Two upright side bars, 9.5 thick and 236 apart inside, form the tilting track that carries wafers over a scrubber's chamber, and one design of plate is to join them at both ends, 160 a year. Heights count from the belt shaft's axis: each bar has two M4 threads in its end, at -9.5 and -18, and between the bars rails and belts slide sideways over the plate, up to 116.5 from the middle and down to -13. At one end the plate also holds an air cylinder, 136 x 16, by two M4 threads 50 each side of the middle at -33, and on a level seat at -15 the wafer stop's bracket, with two M3 screws 18 apart and 31 N if the stop is blocked; its lower edge, at -42, presses a safety switch 123.5 from the middle, and the next belts start 15 beyond the bars, in air that may carry splashes.

The plate is a shallow U, 255 wide. Its middle stops at -15, which is the bracket's seat and lets the rails pass 2 above. Only the two ears rise to -4, to reach both screws in each bar. They begin 117.5 from the middle, outside the rails' travel. Two screws 8.5 apart in each bar keep the frame from racking when it is tilted.

The lower edge runs straight at -42 to the outer corners, so it backs the whole cylinder and meets the switch.

It is laser cut from 6.35 mm aluminium, drilled and tapped in a jig, and nickel plated against splashes. The thickness leaves 1.7 on each side of the M3 threads in the upper edge. A blocked stop bends the plate with about 31 x 245 / 4 = 1900 N mm, or 10 MPa over its 181 mm³.

Both ends get all the holes, so there is one piece to make and stock.

The part in build123d (millimetres):

```python
"""End plate."""

import itertools
from build123d import *

AXES = {"X": (1, 0, 0), "Y": (0, 1, 0), "Z": (0, 0, 1)}


def about(size, middle=0):
    return middle - size / 2, middle + size / 2


def grid(us, vs):
    return list(itertools.product(us, vs))


QUARTER = 6.35
FLAT_T = 9.525
CLEAR = {3: 3.4, 4: 4.5, 5: 5.5, 6: 6.6, 8: 9}
TAP_DEPTH = {3: 10, 4: 14, 5: 15, 6: 17}
TRACK_L = 450
SIDE_Y = (118, 118 + FLAT_T)
END_SCREW_Z = (-18, -9.5)
RAIL_CYLINDER_Z = -33
RAIL_CYLINDER_SCREWS = about(100)
END_PLATE_Z = (RAIL_CYLINDER_Z - 9, -15)
STOP_BRACKET_SCREWS = grid([(TRACK_L + QUARTER) / 2], about(18))


def circles(d, centres=((0, 0),)):
    with BuildSketch() as sketch:
        with Locations(*centres):
            Circle(d / 2)
    return sketch.sketch


def outline(points, radius=0):
    clockwise = sum(a[0] * b[1] - a[1] * b[0] for a, b in itertools.pairwise([*points, points[0]])) < 0
    with BuildSketch() as sketch:
        Polygon(*(points[::-1] if clockwise else points), align=None)
        if radius:
            fillet(sketch.vertices(), radius)
    return sketch.sketch


def pad(sketch, axis, span, mode=Mode.ADD):
    plane = {"X": Plane.YZ.offset(span[0]), "Y": Plane.XZ.offset(-span[0]), "Z": Plane.XY.offset(span[0])}[axis]
    extrude(plane * sketch, span[1] - span[0], dir=AXES[axis], mode=mode)


def pocket(sketch, axis, span):
    pad(sketch, axis, span, Mode.SUBTRACT)


def drill(d, span, centres=((0, 0),), axis="Z"):
    pocket(circles(d, centres), axis, span)


inner, outer = SIDE_Y[0] - 0.5, SIDE_Y[1]
half = [(outer, END_PLATE_Z[0]), (outer, -4), (inner, -4), (inner, END_PLATE_Z[1])]
with BuildPart() as part:
    pad(outline(half + [(-y, z) for y, z in half[::-1]], 1.5), "X", about(QUARTER))
    drill(CLEAR[4], about(QUARTER), grid(about(sum(SIDE_Y)), END_SCREW_Z) + grid(RAIL_CYLINDER_SCREWS, [RAIL_CYLINDER_Z]), "X")
    drill(3, (END_PLATE_Z[1] - TAP_DEPTH[3], END_PLATE_Z[1]), [(0, y) for _, y in STOP_BRACKET_SCREWS])

result = part.part
```
